Wafers leave a growth chamber in graphite rings, still hot. This fork, at the end of a vacuum robot's arm, lifts a ring with its wafer and sets it down again. Lengths run from the wrist's axis.

- Ring: centre at 660 mm; bore 194, outside 226. Its foot is 218 mm across, with a 45° cone 1.5 mm high above it.
- The ring rests on a round support 204 mm across, in a bay 229 mm wide. The bay's inner end is a half circle about the ring's centre; the fork comes in from the open end.
- Height between the floor of the bay and the ring's foot: 9 mm, in which the fork must also move clear.
- Arm: ends at 400 mm, 80 mm wide there, with a recess 3 mm deep right across it from 349 mm on and M4 threads at 375 mm, 25 mm either side of the middle.
- Payload 0.3 kg; vacuum and nitrogen.
- Needed: 20 a year.

Heat, cleanness and a thin section point to alumina, diamond-ground from a fired plate. No tool is needed for 20 a year.

The fork is a horseshoe. Its 208 mm throat clears the support by 2 mm a side, and its 225 mm outside clears the bay by 2 mm. The tines run 28 mm past the ring's centre, so the ring can't tip off. Their outside follows the bay's round end.

The ring's foot lies on a ledge 3 mm above the underside. A 45° rim rises 1.5 mm round it and centres the ring with 0.2 mm of play. At 4.5 mm in all, the fork leaves half of the 9 mm free for lowering.

The heel is 80 mm wide and 3 mm thick, to fill the arm's recess. Fork and payload bend it there with about 1.2 N m, or 1200 / 120 = 10 MPa, which is low for alumina.

The part in OpenSCAD (millimetres):

```openscad
// Ring fork.
// A horseshoe that passes round the ring's support (the satellite) and lifts the ring, whose foot centres in its conical seat.
// Its tines follow the round end of the bay.

$fn = 360;

CLEAR_4 = 4.5;  // clearance hole
FORK_L = 660;
FORK_T = 3;
HOLDER_L = 400;
FORK_SCREWS = [[375, -25], [375, 25]];
FORK_PLAY = 2;  // all round, to the support and to the bay's wall
SATELLITE_D = 204;
RING_D = 226;
RING_FOOT = 218;
RING_FOOT_H = 1.5;
STAR_BAY = RING_D + 3;

half = STAR_BAY / 2 - FORK_PLAY;
throat = SATELLITE_D + 2 * FORK_PLAY;
tip = FORK_L + 28;
top = FORK_T + RING_FOOT_H;
seat = RING_FOOT / 2 + 0.2;
neck = 480;  // end of the thin shank
eps = 0.01;

module outline() {
    difference() {
        union() {
            polygon([
                [HOLDER_L - 50, -40], [neck, -40], [590, -half], [FORK_L, -half],
                [FORK_L, half], [590, half], [neck, 40], [HOLDER_L - 50, 40]
            ]);
            translate([FORK_L, 0]) circle(d = 2 * half);
        }
        translate([tip, -half - 1]) square([half, 2 * half + 2]);
        translate([FORK_L, 0]) circle(d = throat);
        translate([FORK_L, -throat / 2]) square([tip - FORK_L + 1, throat]);
        for (at = FORK_SCREWS) translate(at) circle(d = CLEAR_4);
    }
}

module ring_fork() {
    difference() {
        linear_extrude(top) outline();
        // thin shank
        translate([0, -half, FORK_T]) cube([neck, 2 * half, RING_FOOT_H + eps]);
        // conical seat
        translate([FORK_L, 0, FORK_T])
            cylinder(r1 = seat, r2 = seat + RING_FOOT_H + eps, h = RING_FOOT_H + eps);
    }
}

ring_fork();
```
